This hub takes the turning force from a sleeve to an upright bar that swings a selector contact. Datum: the hub's axis and underside. It turns round a fixed 64 mm journal, inside which leads carry 600 A AC. The sleeve, 86 mm outside, stands on the hub at a height of 20 mm. It has four M5 threads in its foot on a 75 mm circle, at 45° and every 90° on. Thrust washers, 86.3 mm inside and 112 mm outside, lie against both faces. The bar is 30 mm wide and 16 mm thick, and its four upright edges are rounded to 4 mm. Its inner face stands at 75 mm radius, at 110°, and two M6 screws come through it at mid-height, 8 mm to either side of its middle. Away from this bar keep within 73 mm radius, because a second bar swings past. Torque is 40 N m, in oil at 105 °C. We build 300 a year.

A steel ring round leads with 600 A AC would heat up, so I take 6061 aluminium, milled from plate.

The disc is 116 mm across, which covers the washers and stays clear of the second bar. The bore of 64.2 mm runs free on the journal. Four M5 screws go up into the sleeve. Their heads sink into 9 mm counterbores 6 mm deep, which end at 42 mm radius, inside the washer's track. At 40 N m each screw takes 40,000 / 37.5 / 4 = 270 N.

At 110° a pad 46 mm wide reaches out to 93 mm. A notch 30.2 mm wide holds the bar between two lips of 7.9 mm, so the lips carry the torque and the two M6 screws only hold the bar in. The pad's inside corners have a 7 mm radius, which suits an ordinary cutter.

The part in build123d (millimetres):

```python
"""Inner rotor hub."""

import math
from functools import cache
from build123d import *

M5_HOLE = 5.5
M5_SEAT = 9
BAR_T = 16
CARRIER_T = 20
DRIVE_BAR_R, DRIVE_BAR_W, DRIVE_BAR_LEAD, DRIVE_SCREW_SIDE, NOTCH_THREAD = 75, 30, 110, 8, 21
JOURNAL_D = 64
INNER_SLEEVE_D = 86
ADD, CUT = Mode.ADD, Mode.SUBTRACT
STANDING, HANGING = (Align.CENTER, Align.CENTER, Align.MIN), (Align.CENTER, Align.CENTER, Align.MAX)
CENTRE = [(0, 0)]
BOTH = (1, -1)


def polar(r, angle):
    return r * math.cos(math.radians(angle)), r * math.sin(math.radians(angle))


def circle_of(r, count, start=0):
    return [polar(r, start + 360 * k / count) for k in range(count)]


def up(z):
    return Pos(0, 0, z)


def spin(angle):
    return Rot(0, 0, angle)


def radial(r, angle=0, z=0, side=0):
    """A place whose own z points outward and whose own x points down."""
    return spin(angle) * Pos(r, side, z) * Rot(0, 90, 0)


def spots(points, z=0):
    return [Pos(x, y, z) for x, y in points]


INNER_SLEEVE_SCREWS = circle_of((JOURNAL_D + INNER_SLEEVE_D) / 4, 4, 45)


def outline(points, plane=Plane.XY):
    """A closed sketch; a third number rounds that corner."""
    with BuildSketch(plane) as sketch:
        Polygon(*[p[:2] for p in points], align=None)
        for x, y, radius in (p for p in points if len(p) == 3):
            fillet(sketch.vertices().sort_by_distance((x, y, 0))[0], radius)
    return sketch.sketch


def oblong(x0, x1, width, radius=0):
    corners = [(x0, -width / 2), (x1, -width / 2), (x1, width / 2), (x0, width / 2)]
    return outline([(*c, radius) if radius else c for c in corners])


def pattern(feature, places, mode):
    with Locations(*places):
        add(feature.part, mode=mode)


def boss(d, z0, z1, at=CENTRE, mode=ADD):
    with Locations(*spots(at, z0)):
        Cylinder(d / 2, z1 - z0, align=STANDING, mode=mode)


def bore(d, z0, z1, at=CENTRE):
    boss(d, z0, z1, at, CUT)


def drill(d, depth, places):
    """Holes from each place inward."""
    with Locations(*places):
        Cylinder(d / 2, depth, align=HANGING, mode=CUT)


def block(x0, x1, width, z0, z1, at=(Pos(),), radius=0, mode=ADD):
    with BuildPart() as feature:
        extrude(up(z0) * oblong(x0, x1, width, radius), z1 - z0, dir=(0, 0, 1))
    pattern(feature, at, mode)


def inside_corners(part):
    """Its upright edges that have more than half a turn of material round them."""
    solid = part.solid()
    return [edge for edge in part.edges().filter_by(Axis.Z) if sum(solid.is_inside(edge.center() + Vector(p)) for p in circle_of(0.1, 12, 11)) > 6]


def notch_screws(angle):
    return [radial(DRIVE_BAR_R, angle, CARRIER_T / 2, way * DRIVE_SCREW_SIDE) for way in BOTH]


def bar_ring(part, outside, inside, angle):
    """A ring with a notched pad that takes a drive bar."""
    boss(outside, 0, CARRIER_T)
    block(0, DRIVE_BAR_R + BAR_T + 2, DRIVE_BAR_W + 16, 0, CARRIER_T, [spin(angle)], radius=5)
    fillet(inside_corners(part), 7)
    block(DRIVE_BAR_R, DRIVE_BAR_R + 30, DRIVE_BAR_W + 0.2, 0, CARRIER_T, [spin(angle)], radius=3.5, mode=CUT)
    bore(inside, 0, CARRIER_T)
    drill(6, NOTCH_THREAD, notch_screws(angle))


def rotor_hub(inside, angle, screws):
    with BuildPart() as hub:
        bar_ring(hub, 116, inside, angle)
        bore(M5_HOLE, 0, CARRIER_T, screws)
        bore(M5_SEAT, 0, 6, screws)
    return hub.part


@cache
def make_inner_rotor_hub():
    return rotor_hub(JOURNAL_D + 0.2, DRIVE_BAR_LEAD, INNER_SLEEVE_SCREWS)


result = make_inner_rotor_hub()
```
